On each foot of a small walking robot, the ankle bracket stands 4 mm above the foot plate, on two equal packing pieces stacked at each end.

Datum: the foot's top face below the middle of the ankle axis; u outward, y toward the end in question.
- A 3.5 mm screw clamps the stack at u 5, y 26.
- A 2 mm dowel passes through it at u 5, y 20. It only locates.
- The bracket covers u -5 to 15, and its end face is at y 36.65. Its underside is flat up to y 32.65, where a bend of 4 mm outer radius begins.
- The foot's inner edge is at u -15.5.
- A servo mount ends at y 16, and the servo's case starts at u 17.5.
- The stack carries up to 100 N downward.
- Eight pieces a year, for dry use; they should cost next to nothing.

Two pieces for 4 mm means 2 mm each, which is a stock thickness of HIPS sheet. A drilled and routed rectangle is all it takes.

It measures 30 x 20 mm. In u it runs from -15, just short of the foot's edge, to 15, flush with the bracket. In y it ends flush with the bracket's end face and starts at 16.65, clear of the servo mount by 0.65 mm. The seat is wider than the bracket on the inner side.

The pressure is trivial: the bracket lies flat on 20 x 16 mm, which is about 300 mm² without the holes, and 100 N over that is 0.33 MPa. The screw hole is 3.8 mm and plain. The dowel hole is 2.3 mm, a slip fit, with a lead-in on both faces, so the piece drops over the dowel whichever side is up. Turned over, it also serves the other end of the foot.

The part in CadQuery (millimetres):

```python
"""Packing. The origin is the middle of the piece, at u 0, y 26.65 on the foot; x runs along u, and y toward the foot's end."""

import cadquery as cq

PLAY = 0.15  # end play at each leg of the bracket
BLOCK_L = 68
LEAD_IN = 0.3  # at the mouth of a hole
DOWEL_SLIP = 2.3
SHEET = 2
PLATE_CORNER = 0.8
PACK_W = 30
PACK_L = 20
ALU = 2
BRACKET_SCREW_Y, BRACKET_HOLE, BRACKET_PIN_Y = 26, 3.8, 20
ANKLE_BRACKET_U = 5
BUSH_FLANGE_T = 0.5
BRACKET_GAP = BLOCK_L + 2 * (BUSH_FLANGE_T + PLAY)  # between the legs of a U
PACK_Y = BRACKET_GAP / 2 + ALU - PACK_L / 2

plate = (
    cq.Workplane("XY")
    .box(PACK_W, PACK_L, SHEET)
    .edges("|Z")
    .fillet(PLATE_CORNER)
    .faces(">Z")
    .workplane(origin=(ANKLE_BRACKET_U, BRACKET_SCREW_Y - PACK_Y, 0))
    .hole(BRACKET_HOLE)
)

for face in (">Z", "<Z"):
    plate = (
        plate.faces(face)
        .workplane(origin=(ANKLE_BRACKET_U, BRACKET_PIN_Y - PACK_Y, 0))
        .cskHole(DOWEL_SLIP, DOWEL_SLIP + 2 * LEAD_IN, 90)
    )

result = plate
```
